- Joins two linear guide blocks back to back, so that a tool moves level and upright. The guides must be square to each other.
- Datum: the point where the guides' centrelines cross, on the rear block's mounting face.
- Rear block, running level: 34 mm wide, M4 threads 5 mm deep at 26 × 26 mm.
- Front block, running upright: 47 mm wide with flanges; M4 screws from the front at 38 mm across × 30 mm up, reaching 10 mm past its mounting face.
- At most 15 mm between the two mounting faces.
- Adjustable stop screws push on the side edges, 6.5 mm in front of the datum and 9 mm above and below it, and can be set to meet an edge 26 mm out.
- Load: 20 N m about the front-to-rear axis in a jam. It moves every cycle, so weight counts.
- 300 a year.

Squareness comes from two shoulders, one in each face, milled square to each other. Each stands 4 mm high beside its block's reference edge. The other side of each seat has 0.3 mm of room, so the block can be pushed against its shoulder while the screws are tightened.

All screws go in from the front. The rear block's four sit in counterbores in the floor of the front seat, and the front block then covers them. The web between the seats is 12.5 mm. With 4.5 mm counterbores, an M4 × 12 screw gets 4 mm of the rear block's 5 mm thread, and the front block's screws have thread for their full 10 mm.

A jam puts about 20 N m/(4 × 18.4 mm) = 272 N sideways on each rear screw, so 6061-T6 is enough and keeps the moving weight down. The plate is 52 × 38 mm, and its flat side edges meet the stop screws.

CAD program (FreeCAD, mm):

```python
"""Cross plate, seen from the front: X to the right, Y up, Z toward the viewer.

Z = 0 is the top of the rear shoulder; the datum is at Z = 4, on the floor of the rear seat.
"""

import FreeCAD as App
import Part
from FreeCAD import Vector

CLEAR = {3: 3.4, 4: 4.5, 5: 5.5, 6: 6.6, 8: 9.0}
CBORE = {4: (7.5, 4.5), 5: (9.5, 5.5), 6: (11, 6.5)}  # diameter, depth
EDGE = 0.3  # broken edges, lips of the seats
SEAT_DEPTH = 1.5
SEAT_ROOM = 0.3  # on the free side of a seat; the guide's reference side is pressed to the datum side while its screws are tightened
BLOCK_DATUM_H = 4  # shoulder for the reference side of an HG15 block
BLOCK_W = 34
TRAVERSE_HOLES = (26, 26)
LIFT_W = 47
LIFT_HOLES = (38, 30)
CROSS_H, CROSS_WEB = 38, 12.5
CROSS_T = CROSS_WEB + 2 * BLOCK_DATUM_H
CROSS_W = 52


def corners(w, h):
    return [(w / 2, h / 2), (-w / 2, h / 2), (-w / 2, -h / 2), (w / 2, -h / 2)]


def channel(width, length, datum_h=SEAT_DEPTH):
    """The seat of a rail or block: sunk below Z = 0, along X, with chamfered lips. The datum shoulder is on the side of -Y."""
    datum, free, lip = -width / 2, width / 2 + SEAT_ROOM, SEAT_DEPTH - datum_h
    profile = [(datum - EDGE, 0), (datum, -EDGE), (datum, -datum_h), (free, -datum_h), (free, lip - EDGE), (free + EDGE, lip)]
    if lip:
        profile += [(width, lip), (width, 0)]
    points = [Vector(-length / 2, y, z) for y, z in profile]
    face = Part.Face(Part.makePolygon(points + points[:1]))
    return face.extrude(Vector(length, 0, 0))


part = Part.makeBox(CROSS_W, CROSS_H, CROSS_T, Vector(-CROSS_W / 2, -CROSS_H / 2, 0))
# The outer edges of the lowest and highest faces
part = part.makeChamfer(EDGE, [e for e in part.Edges if e.BoundBox.ZLength < EDGE])

rear_seat = channel(BLOCK_W, CROSS_W, BLOCK_DATUM_H).rotated(Vector(0, 0, 0), Vector(0, 1, 0), 180)
part = part.cut(rear_seat)

front_seat = channel(LIFT_W, CROSS_H, BLOCK_DATUM_H).rotated(Vector(0, 0, 0), Vector(0, 0, 1), -90)
part = part.cut(front_seat.translated(Vector(0, 0, CROSS_T)))

floor = CROSS_T - BLOCK_DATUM_H
cbore_d, cbore_depth = CBORE[4]
for x, y in corners(*TRAVERSE_HOLES):
    part = part.cut(Part.makeCylinder(CLEAR[4] / 2, CROSS_T, Vector(x, y, 0)))
    part = part.cut(Part.makeCylinder(cbore_d / 2, cbore_depth, Vector(x, y, floor - cbore_depth)))

holes = [Part.makeCylinder(4 / 2, CROSS_T + 2, Vector(x, y, -1)) for x, y in corners(*LIFT_HOLES)]
part = part.cut(holes)

result = part.removeSplitter()
Part.show(result)
```
